Bearing wanted for the pivot of a robot's wheel arm, one at each end of the pivot boss. Volume: 240 a year.

The boss is steel, 80 mm long, with a 32 mm bore. Its flat end faces are 43 mm across; beyond that lies a dressed weld. A 24.95 mm steel pin runs through. The boss turns between two steel plates 85 mm apart, and must neither bind nor rattle by more than 1 mm.

The arm swings 25 degrees, slowly, a few times a season. Then the tilting load is 20 kN across each bearing; at work, with the arm clamped, allow 45 kN. The upper one also takes 1,600 N of thrust against its plate. Mud and rain get in, and nobody will grease it regularly.

High load, hardly any movement and poor care call for a solid metal bush, so I choose phosphor bronze, turned in one chucking so that bore, body and flange run true.

The body is 25 mm long. With the flange, about 27 mm of bore carries the pin: 20,000 / (25 x 27) = 30 MPa while swinging and 67 MPa when clamped.

A flange takes the thrust and keeps the arm off the plates. At 42 mm across it stays inside the boss's flat face, clear of the weld. At 2.2 mm thick, two of them leave 85 - 80 - 4.4 = 0.6 mm of end play.

The body is 32.07 mm for a press fit in the 32 mm bore. Pressing closes the bush by about 0.06 mm, so I bore it to 25.06; it ends at 25.00, with 0.05 mm of play on the pin. A 0.5 mm lead-in at the inner end eases pressing.

The model, in CadQuery:

```python
"""Pivot bush. The flange's seat is z = 0."""

import cadquery as cq

PIN_D, BUSH_D, BUSH_L, BUSH_FLANGE, BUSH_FLANGE_D = 25, 32, 25, 2.2, 42


def turned(profile):
    """Revolves (radius, z) points about Z."""
    return cq.Workplane("XZ").polyline(profile).close().revolve(360, (0, 0), (0, 1))


BUSH_PRESS = 0.07
BUSH_BORE = PIN_D + 0.06

r, bore = (BUSH_D + BUSH_PRESS) / 2, BUSH_BORE / 2
result = turned([(bore, -BUSH_FLANGE), (BUSH_FLANGE_D / 2, -BUSH_FLANGE), (BUSH_FLANGE_D / 2, 0), (r, 0), (r, BUSH_L - 1), (r - 0.5, BUSH_L),
                 (bore + 0.5, BUSH_L), (bore, BUSH_L - 0.5)])
```
